Design the column on which a two-wheeled drive box swivels, slides 23 mm and rocks 3° each way. Heights are from the floor with the column at its lowest. It runs in two lined bushes, bore 35.05 mm, at 117 to 132 and 176 to 191 mm. A 15.96 mm pin crosses it at 75 mm, between bush flanges 26 mm apart; the plates that hold these bushes stand 30 mm apart and reach up to 91 mm beside the column. Below, it plays in a 39.1 mm round window at 25 to 35 mm, which ends the rocking. On top, from 224 mm, come an 8 mm collar with a 30.1 mm bore and an M30 x 1.5 nut 7 mm thick. A 20 mm spring inside ends at 146 mm on an 11 mm seat and a 5 mm thrust bearing, 21 mm across. The column's top end stops the slide against the spring's upper seat, 26 mm across, whose face is at 263 mm. With all load on one wheel the box twists the column with 195 N m about the pin's axis, and the peak pull adds 60 N m across it. The halls are dusty; 300 a year.

The bushes need a hard, smooth journal, so the column is C45 bar, turned, induction hardened on the journal and ground to 34.96 mm, which leaves 0.09 mm of play. It is blackened.

The foot has two milled flats 25.5 mm apart, 0.25 mm clear of each bush flange, and a reamed 16 mm cross bore with countersunk mouths. The flats end at 93 mm, just below where the lower bush comes at full stroke. The section through the bore is the weakest: 195,000 / 3,430 + 60,000 / 1,380 = 100 MPa at most, which C45 bears easily.

Below 35 mm the toe tapers by 3° a side, so that it lies flat against the window at the end of rocking instead of biting with an edge.

The well is 21.1 mm wide and goes down to 130 mm, the room that spring, seat and thrust bearing need. The top steps down to 30 mm at 224 mm, a shoulder for the collar with the nut's thread above it.

CAD program (build123d, mm):

```python
"""Column."""

from collections import namedtuple
from math import radians, tan
from build123d import *

Ring = namedtuple("Ring", "bore outside width")
LockNut = namedtuple("LockNut", "thread outside thick slot_w slot_deep")
Seat = namedtuple("Seat", "d thick")
LEAD_IN = 0.5
SLIP = 0.04
WHEEL_D = 150
AXLE_Z = WHEEL_D / 2
PLATE_T = 10
BOTTOM_Z = 25
COLUMN_D, COLUMN_TOP = 35, 240
COLUMN_LOW, FOOT_W, FOOT_TOP, FOOT_R = 27, 25.5, 93, 1
PIVOT_D = 16
ROCK = 3
COLLAR_Z = 224
KM6 = LockNut(30, 45, 7, 5, 2)
SPRING_FITTED = 117
WELL_D, THRUST = 21.1, Ring(12, 21, 5)  # F12-21M
UPPER_SEAT = Seat(26, 5)
LOWER_SEAT = Seat(20.8, 11)
SHEET_T = 5
COVER_Z = 273
SPRING_TOP = COVER_Z - SHEET_T - UPPER_SEAT.thick
SPRING_LOW = SPRING_TOP - SPRING_FITTED
WELL_Z = SPRING_LOW - LOWER_SEAT.thick - THRUST.width
CUT = Mode.SUBTRACT


def outline(corners):
    """A polygon with a radius at each corner."""
    edges, ends = [], []
    for before, (x, y, r), after in zip([corners[-1], *corners], corners, [*corners[1:], corners[0]]):
        p = Vector(x, y)
        a, b = (Vector(*before[:2]) - p).normalized(), (Vector(*after[:2]) - p).normalized()
        reach = r / tan(radians(a.get_angle(b)) / 2) if r else 0
        ends.append((p + a * reach, p + b * reach))
        if r:
            edges.append(Edge.make_tangent_arc(ends[-1][0], -a, ends[-1][1]))
    edges += [Edge.make_line(p, q) for (_, p), (q, _) in zip(ends, [*ends[1:], ends[0]]) if (p - q).length > 1e-6]
    return Face(Wire(edges))


def turned(profile, mode=Mode.ADD):
    """Revolves (diameter, z) or (diameter, z, corner radius) about z."""
    revolve(Plane.XZ * outline([(d / 2, z, r[0] if r else 0) for d, z, *r in profile]), Axis.Z, mode=mode)


JOURNAL_D, COLLAR_SEAT = COLUMN_D - SLIP, KM6.thread
TOE_TOP = BOTTOM_Z + PLATE_T
TOE_D = JOURNAL_D - 2 * (TOE_TOP - COLUMN_LOW - LEAD_IN) * tan(radians(ROCK))
COLUMN_PROFILE = [(TOE_D - 1, COLUMN_LOW), (TOE_D, COLUMN_LOW + LEAD_IN), (JOURNAL_D, TOE_TOP), (JOURNAL_D, COLLAR_Z - LEAD_IN), (JOURNAL_D - 1, COLLAR_Z),
                  (COLLAR_SEAT, COLLAR_Z, LEAD_IN), (COLLAR_SEAT, COLUMN_TOP - 1), (COLLAR_SEAT - 2, COLUMN_TOP)]

with BuildPart() as column:
    turned([(0, COLUMN_LOW), *COLUMN_PROFILE, (WELL_D + 1, COLUMN_TOP), (WELL_D, COLUMN_TOP - LEAD_IN), (WELL_D, WELL_Z), (0, WELL_Z)])
    for s in (-1, 1):
        flat = [(s * FOOT_W / 2, 0, 0), (s * FOOT_W / 2, FOOT_TOP, FOOT_R), (s * COLUMN_D, FOOT_TOP, 0), (s * COLUMN_D, 0, 0)]
        extrude(Plane.XZ * outline(flat), COLUMN_D, both=True, mode=CUT)
    with Locations(*(Location((s * FOOT_W / 2, 0, AXLE_Z), (0, s * 90, 0)) for s in (-1, 1))):
        CounterSinkHole(PIVOT_D / 2, PIVOT_D / 2 + LEAD_IN, FOOT_W / 2, 90)

result = column.part
```
